One cheek of a robot head's housing, on its right; 150 a year. Positions are (y; z) in mm from the axis of a 16 mm shaft that passes through the head, y forwards. The cheek lies on a flat 25 mm from the head's middle plane, with M3 threads in the carriage at (±11.5; -19), in a column at (37; -50) and (37; 16), and in two standoffs at (-33; -2) and (-33; -70). It closes the column's side, y = 23.5 to 46, up to z = 116.5, and the box behind it. A 1.5 mm wrap covers that box: its top at z = 3, rear at y = -82.5, bottom at z = -82, and a bevel from (-82.5; -60) to (-41; -82). The wrap needs one M3 fixing here in the top at y = -60 and one in the bevel's middle, both 18.5 mm from the middle plane. At the end of travel a fixed plate stands 28 mm from that plane, and a 10 mm rubber stop meets the cheek at (0; -19).

Between the 25 mm flat and the plate at 28 mm there is room for a sheet and nothing on top of it. I use 1.5 mm 5052, laser-cut, bent and powder-coated, which leaves 1.5 mm at the end of travel.

Screw heads must therefore lie flush. The six holes are countersunk to 5.1 mm for small-headed M3 screws, as a standard head would need more depth than the sheet has. The rubber stop lands between the two carriage screws, where the carriage backs the sheet.

The outline follows the wrap and the column. A notch 20 mm wide clears the shaft by 2 mm a side and is open at the top, so the sheet can pass the shaft from below.

Two tabs, 24 mm wide, turn inwards one sheet thickness under the wrap's top and bevel. Each holds a clinch nut, so the wrap is screwed on from outside. Reliefs beside the tabs keep the bends from tearing the edge.

The part in build123d (millimetres):

```python
"""Far head side, the right one. x = 0 is the head's middle plane; the shaft's axis, from which the brief counts, lies at y = 34, z = 278."""

import math
from build123d import *

DOWN = (0, 0, -1)
RIGHT = (1, 0, 0)
CLEAR = {2: 2.4, 2.5: 2.9, 3: 3.4, 4: 4.5, 5: 5.5}
CLINCH_HOLE = {2.5: 4.2, 3: 4.2, 4: 5.4}
SHEET, RELIEF = 1.5, 1.5  # covers: their thickness, which is also their inside bend radius; width of a bend relief
SMALL_HEAD = 5
SHAFT_D = 16
X_SHAFT_Y = 34
X_SHAFT_Z = 278
HEAD_HALF = 25
HEAD_REAR, HEAD_LOW, HEAD_TOP, BEVEL_Y, BEVEL_Z = -48.5, 196, 281, -7, 218
COLUMN_REAR = 57.5
COLUMN_FRONT = 80
COLUMN_TOP = 396 - SHEET
CARRIAGE_SCREWS, COLUMN_SIDE_SCREWS, SPACERS = [(22.5, 259), (45.5, 259)], [(71, 228), (71, 294)], [(1, 276), (1, 208)]
HEAD_TAB_W, HEAD_TAB_END, HEAD_TAB_X, TOP_TAB_Y = 24, 14, 18.5, -26
BEVEL = Plane((0, (HEAD_REAR + BEVEL_Y) / 2, (BEVEL_Z + HEAD_LOW) / 2), x_dir=RIGHT, z_dir=(0, BEVEL_Z - HEAD_LOW, BEVEL_Y - HEAD_REAR))
LID = Plane((0, TOP_TAB_Y, HEAD_TOP), x_dir=RIGHT, z_dir=DOWN)
CUT = Mode.SUBTRACT
HANGING = (Align.CENTER, Align.CENTER, Align.MAX)


def into(spot, way):
    """The place of a hole or screw that enters at spot and runs that way."""
    return Location(Plane(spot, z_dir=-Vector(way)))


def slab(xs, ys, zs, mode=Mode.ADD):
    """A box between two faces on each axis."""
    with Locations((min(xs), min(ys), min(zs))):
        Box(*(abs(b - a) for a, b in (xs, ys, zs)), align=Align.MIN, mode=mode)


def rod(spots, way, d, length, mode=Mode.ADD):
    with Locations(*[into(spot, way) for spot in spots]):
        Cylinder(d / 2, length, align=HANGING, mode=mode)


def drilled(spots, way, d, depth, mouth=0):
    """Holes, with a 90 degree countersink out to the diameter mouth."""
    rod(spots, way, d, depth, CUT)
    if mouth:
        with Locations(*[into(spot, way) for spot in spots]):
            Cone(d / 2, mouth / 2, (mouth - d) / 2, align=HANGING, mode=CUT)


def across(y):
    """A sketch plane with x and z as its axes; its extrusions run to the rear."""
    return Plane.XZ.offset(-y)


def folded(outside, t):
    """The section of a sheet bent to the left at each of its outside corners, with an inside radius of one thickness."""
    points = [Vector(c) for c in outside]
    normals = [Vector(0, 0, 1).cross(b - a).normalized() for a, b in zip(points, points[1:])]
    inside = [p + (m + n) * (t / (1 + m.dot(n))) for p, m, n in zip(points, normals[:1] + normals, normals + normals[-1:])]
    with BuildSketch() as section:
        Polygon(*points, *inside[::-1], align=None)
        for side, radius in ((inside, t), (points, 2 * t)):
            fillet(corners(section, *[(p.X, p.Y) for p in side[1:-1]]), radius)
    return section.sketch


def corners(sketch, *points):
    """The sketch's vertices at these points."""
    return [v for v in sketch.vertices() if any(math.dist((v.X, v.Y), p) < 0.01 for p in points)]


side = 1

outer, inner, zone = side * (HEAD_HALF + SHEET), side * HEAD_HALF, 3 * SHEET
box = [(HEAD_REAR, HEAD_TOP), (HEAD_REAR, BEVEL_Z), (BEVEL_Y, HEAD_LOW)]
tab = [(outer, zone + 2), (outer, SHEET), (side * HEAD_TAB_END, SHEET)]
with BuildPart() as sheet:
    with BuildSketch(Plane.YZ.offset(inner)) as outline:
        Polygon(*box, (COLUMN_FRONT, HEAD_LOW), (COLUMN_FRONT, COLUMN_TOP), (COLUMN_REAR, COLUMN_TOP), (COLUMN_REAR, HEAD_TOP), align=None)
        fillet(corners(outline, *box), 2 * SHEET)
        with Locations((X_SHAFT_Y, HEAD_TOP)):
            SlotCenterToCenter(2 * (HEAD_TOP - X_SHAFT_Z), SHAFT_D + 4, rotation=90, mode=CUT)
    extrude(amount=side * SHEET)
    drilled([(outer, y, z) for y, z in CARRIAGE_SCREWS + COLUMN_SIDE_SCREWS + SPACERS], (-side, 0, 0), CLEAR[3], SHEET, SMALL_HEAD + 0.1)
    for face in (LID, BEVEL):
        with Locations(face):
            slab((inner, outer), (-HEAD_TAB_W / 2 - RELIEF, HEAD_TAB_W / 2 + RELIEF), (0, zone + 1), CUT)  # bend relief
        extrude(face.location * across(0).location * folded(tab[::-side], SHEET), HEAD_TAB_W / 2, dir=face.y_dir, both=True)
        drilled([face.from_local_coords((side * HEAD_TAB_X, 0, 0))], face.z_dir, CLINCH_HOLE[3], 2 * SHEET)

result = sheet.part
```
